Design the plate under each leg of a floor-standing air tank. Measure everything outward from the tank's axis.

The leg is a steel channel, 50 mm wide, welded on top. Its web's outer face stands at 209 mm and its flanges run inward to 179 mm. An M10 floor anchor with a 20 mm washer goes through the plate outside the web, and must be reachable from above.

Uneven concrete can put the leg's whole 860 N on the outer edge. A pull on the pipework can lift the plate against its anchor with 680 N. Stay within 255 mm of the axis, and leave no sharp corners at the toe. Yearly need: 9,000.

The anchor sets the length. Its 12 mm hole is centred at 224 mm, where the washer clears the web by 5 mm. The toe ends at 238 mm, leaving 8 mm beyond the hole. That is twice the thickness, which piercing needs to avoid a bulged edge.

The outer edge is 29 mm beyond the web. If 860 N lands there, a 4 mm plate 52 mm wide sees 25,000 / 139 = 180 MPa, below the 235 MPa yield of S235. A 3 mm plate would see 320 MPa and bend.

The main strip is only 1 mm wider than the leg on each side, too little for a fillet weld. Two round ears widen it to 76 mm beside the flanges and give the weld a ledge. Toe corners have an 18 mm radius. A compound die pierces and blanks the plate in one stroke, so hole and outline stay true to each other.

The part in CadQuery (millimetres):

```python
"""Foot."""

import cadquery as cq

CORNER_R = 2
FOOT_T = 4
FOOT_WIDTH = 52
FOOT_HEEL = 177
FOOT_TOE = 238
TOE_R = 18
ANCHOR_D = 12  # for an M10 anchor
ANCHOR_REACH = 224
EAR_REACH = 197
EAR_SPAN = 76
EAR_WIDTH = 26

ears = (
    cq.Workplane("XY", origin=(EAR_REACH, 0, 0))
    .slot2D(EAR_SPAN, EAR_WIDTH, angle=90)
    .extrude(FOOT_T)
)

roots = cq.selectors.BoxSelector(
    (EAR_REACH - EAR_WIDTH / 2, -EAR_SPAN / 2, 0),
    (EAR_REACH + EAR_WIDTH / 2, EAR_SPAN / 2, FOOT_T),
)

foot = (
    cq.Workplane("XY", origin=(FOOT_HEEL, 0, 0))
    .box(FOOT_TOE - FOOT_HEEL, FOOT_WIDTH, FOOT_T, centered=(False, True, False))
    .edges("|Z and >X")
    .fillet(TOE_R)
    .edges("|Z and <X")
    .fillet(CORNER_R)
    .union(ears)
    .edges("|Z")
    .edges(roots)
    .fillet(2 * CORNER_R)
    .faces(">Z")
    .workplane(origin=(ANCHOR_REACH, 0, 0))
    .hole(ANCHOR_D)
)

result = foot
```
